Two cheeks of a planet carrier face each other 24 mm apart in a wheel hub. Three of these parts hold them at that distance and carry torque from one to the other.
- Each end stands in a flat-bottomed seat, 10 mm in diameter and 3 deep
- An M5 screw runs along the axis, through the part, and pulls the cheeks together
- The three sit 36.3 mm or more from the hub's axis; the hub's peak torque is 140 N m
- Gear wheels turn past, with their tips 5.5 mm from this part's axis
- The cheeks must stay parallel, since the planets' bearings sit in them
- Runs in gear grease; 120 a year

If one cheek passes on all the torque, each post takes 140/(3 x 0.0363) = 1.29 kN sideways. The passing gear tips leave no room for a thick post, so I fill the seat: 9.96 mm in diameter, which slides into the 10 mm bore and clears the tips by about 0.5 mm.

A 5.5 mm bore lets the M5 screw through. Taken as built in at both ends, the post bends with 1.29 kN x 12 mm = 15 N m, or about 175 MPa, which C45 carries.

Length is what keeps the cheeks parallel: 24 + 2 x 3 = 30 mm, with the faced ends standing on the seats' floors. The posts are turned from bar, and the three of one hub are faced against the same stop. Chamfers of 0.3 mm lead them in and keep the edges out of the seats' corners.

The model, in FreeCAD:

```python
"""Carrier post. Its faced ends stand on the floors of its seats."""

import FreeCAD as App
import Part
from FreeCAD import Vector

FLANGE_Z = 39
POST_D = 10
POST_SEAT = 3
POST_LEAD_IN = 0.3
CUP_Z = -15
SLIP = 0.04
CLEAR = {3: 3.4, 4: 4.5, 5: 5.5, 6: 6.6, 8: 9}
POST_LENGTH = CUP_Z + FLANGE_Z + 2 * POST_SEAT

post = Part.makeCylinder((POST_D - SLIP) / 2, POST_LENGTH)
rims = [e for e in post.Edges if isinstance(e.Curve, Part.Circle)]
post = post.makeChamfer(POST_LEAD_IN, rims)
post = post.cut(Part.makeCylinder(CLEAR[5] / 2, POST_LENGTH + 2, Vector(0, 0, -1)))

result = post
Part.show(result)
```
